A robot's plastic hood needs a rigid base that bolts to the frame and carries a mast; 120 a year. Positions are (x lengthwise, y across) from the robot's centre.

- Hood lip: inside 869 × 553 mm, its corners drawn in. Each end grows 1.9 mm in the sun; the elastic joint may stretch or shear by a quarter of its width.
- Frame below, with a foam seal: M5 screws with 3.8 mm necks at (±406, 0 and ±170), each floating at least 1.5 mm; M6 screws from below at (±175, ±243).
- Guide pins, 8 mm: (−235, 243) and (235, −243).
- Connector with a 76 × 30 mm nose at (0, −192), M4 at x ±60.
- Aluminium mast hoop, welded on: feet 184 mm long at x −18, from y 236 to 262 on both sides. Under them, 4 mm steel spacers stand on the frame at (−90 and 54, ±243).
- Keep x ±390, y ±230 open, except round the connector.
- Mast load: 130 N, and 55 Nm when braking.

The joint sets the outline. 1.9 mm of growth at a quarter's strain needs at least 7.6 mm, so I leave 9 mm all round and the sill becomes 851 × 535 mm. Its opening of 780 × 464 mm leaves a ring 35.5 mm wide, enough for the hoop's feet and the frame's screws.

I keep it flat: 3 mm 5052, cut by laser, which welds well to an aluminium hoop and holds press-in nuts. A folded outer edge would get in the way of seal and joint.

Alone, though, the flat ring is too weak to carry the mast's load from the hoop to the M6 screws. In braking the hoop tips about its spacers at x −90: 55 Nm less 130 N × 72 mm leaves 45.6 Nm, which pulls with 86 N at each of the two M6 screws 265 mm away. At the end of a foot 184 mm long, 101 mm from the screw, that bends a section of 35.5 × 3 mm with 8.7 Nm: 163 MPa, if the screws act as hinges and the plastic hood gives no help. 5052 softened by welding yields at about 90 MPa. So I ask the hoop's designer for feet 330 mm long, from x −165 to 165, welded along both long edges; the hoop's legs can stay 184 mm wide. The doubled sheet then sees about 52 MPa. The sill has room for these feet: they end 4.5 mm short of the M6 nuts, and the ring leaves 4 mm inside them and 5.5 mm outside for the welds. With feet of 184 mm it must not carry the mast.

A tongue 148 mm wide reaches inward for the connector, with 2 mm of air round its nose. The end screws get 7.5 mm holes, so their necks float 1.85 mm.

One guide pin has a 9 mm hole and fixes the position. The other has a slot, 13 × 9 mm, that points at the first pin: it stops the hood from turning and forgives 2.5 mm of error in the pins' distance.

The model, in CadQuery:

```python
"""Hood sill. A flat frame bonded into the hood's lip, for its screws; a tongue carries the hood's plug."""

import math
import cadquery as cq

SHELL = 3.2
DRAFT = 3
HOOD_X, HOOD_Y = 438, 280  # half sizes at the lower edge
HOOD_Z = 398
HOOD_EDGE_R = 10
HOOD_SWEEP_X, HOOD_SWEEP_R = 372, 150  # the lip sweeps in toward each end
ALU = 3
FOAM_SET = 4
FRAME_X = 422
FRAME_Y = 230
FRAME_TOP = 396
FOOT = 28
HOOD_SCREW_X = 406
HOOD_SCREW_YS = (-170, 0, 170)
CAPTIVE_HOLE = 7.5
LEDGE_Y = 243
GUIDE_X = 235
GUIDE_D = 8
GUIDE_SLOT = 13
LEDGE_SCREW_X = 175  # M6 screws from below, two on each long side, draw the hood down; the hoop's feet must reach to 10 mm from them
DOCK_Y = -192
DOCK_SCREW_PITCH = 120
DOCK_BODY = (92, 44)
DOCK_NOSE = (76, 30)
SILL_Z = FRAME_TOP + FOAM_SET
SILL_BOND = 9
CLINCH = {3: (4.2, 6.3, 1.5), 4: (5.4, 7.9, 2), 5: (6.4, 8.7, 2), 6: (8.7, 11, 4)}  # shank, body, height


def level(z):
    return cq.Workplane("XY", origin=(0, 0, z))


def hood_plan(z, wall):
    """The outline of the hood's lip at a height, wall inside its skin."""
    less = wall + (z - HOOD_Z) * math.tan(math.radians(DRAFT))
    sweep = HOOD_SWEEP_R - less
    side, top = HOOD_X - less, HOOD_Y - less
    angle = math.asin((side - HOOD_SWEEP_X) / sweep)
    end_y = top - sweep + sweep * math.cos(angle)
    mid_x = HOOD_SWEEP_X + sweep * math.sin(angle / 2)
    mid_y = top - sweep + sweep * math.cos(angle / 2)
    return (
        level(z)
        .moveTo(-HOOD_SWEEP_X, top)
        .lineTo(HOOD_SWEEP_X, top)
        .threePointArc((mid_x, mid_y), (side, end_y))
        .lineTo(side, -end_y)
        .threePointArc((mid_x, -mid_y), (HOOD_SWEEP_X, -top))
        .lineTo(-HOOD_SWEEP_X, -top)
        .threePointArc((-mid_x, -mid_y), (-side, -end_y))
        .lineTo(-side, end_y)
        .threePointArc((-mid_x, mid_y), (-HOOD_SWEEP_X, top))
        .close()
    )


HOOD_SCREWS = [(s * HOOD_SCREW_X, y) for s in (-1, 1) for y in HOOD_SCREW_YS]
LEDGE_SCREWS = [(i * LEDGE_SCREW_X, j * LEDGE_Y) for i in (-1, 1) for j in (-1, 1)]
GUIDES = [(s * GUIDE_X, -s * LEDGE_Y) for s in (-1, 1)]
DOCK_SCREWS = [(s * DOCK_SCREW_PITCH / 2, DOCK_Y) for s in (-1, 1)]

x, y, tongue_x, tongue_y = FRAME_X - FOOT - 4, FRAME_Y + 2, DOCK_SCREW_PITCH / 2 + 14, DOCK_Y + DOCK_BODY[1] / 2 + 4
tongue = [(-tongue_x, -y), (-tongue_x, tongue_y), (tongue_x, tongue_y), (tongue_x, -y)]
opening = (
    level(SILL_Z)
    .polyline([(x, -y), (x, y), (-x, y), (-x, -y)] + tongue)
    .close()
    .extrude(ALU)
    .edges("|Z and (<X or >X)")
    .fillet(15)
    .edges("|Z")
    .filter(lambda e: abs(e.Center().x) < tongue_x + 1)
    .fillet(8)
)
dock_nose = (
    level(SILL_Z)
    .center(0, DOCK_Y)
    .rect(DOCK_NOSE[0] + 4, DOCK_NOSE[1] + 4)
    .extrude(ALU)
    .edges("|Z")
    .fillet(4)
)

sill = (
    hood_plan(SILL_Z + ALU, SHELL + SILL_BOND)
    .extrude(-ALU)
    .edges("|Z and (<X or >X)")
    .fillet(HOOD_EDGE_R)
    .cut(opening)
    .cut(dock_nose)
)
sill = (
    sill.pushPoints(HOOD_SCREWS)
    .hole(CAPTIVE_HOLE)
    .pushPoints(LEDGE_SCREWS)
    .hole(CLINCH[6][0])
    .pushPoints(DOCK_SCREWS)
    .hole(CLINCH[4][0])
    .pushPoints(GUIDES[:1])
    .hole(GUIDE_D + 1)
    .pushPoints(GUIDES[1:])
    .slot2D(GUIDE_SLOT, GUIDE_D + 1, math.degrees(math.atan2(GUIDES[1][1], GUIDES[1][0])))
    .cutBlind(-ALU)
)

result = sill
```
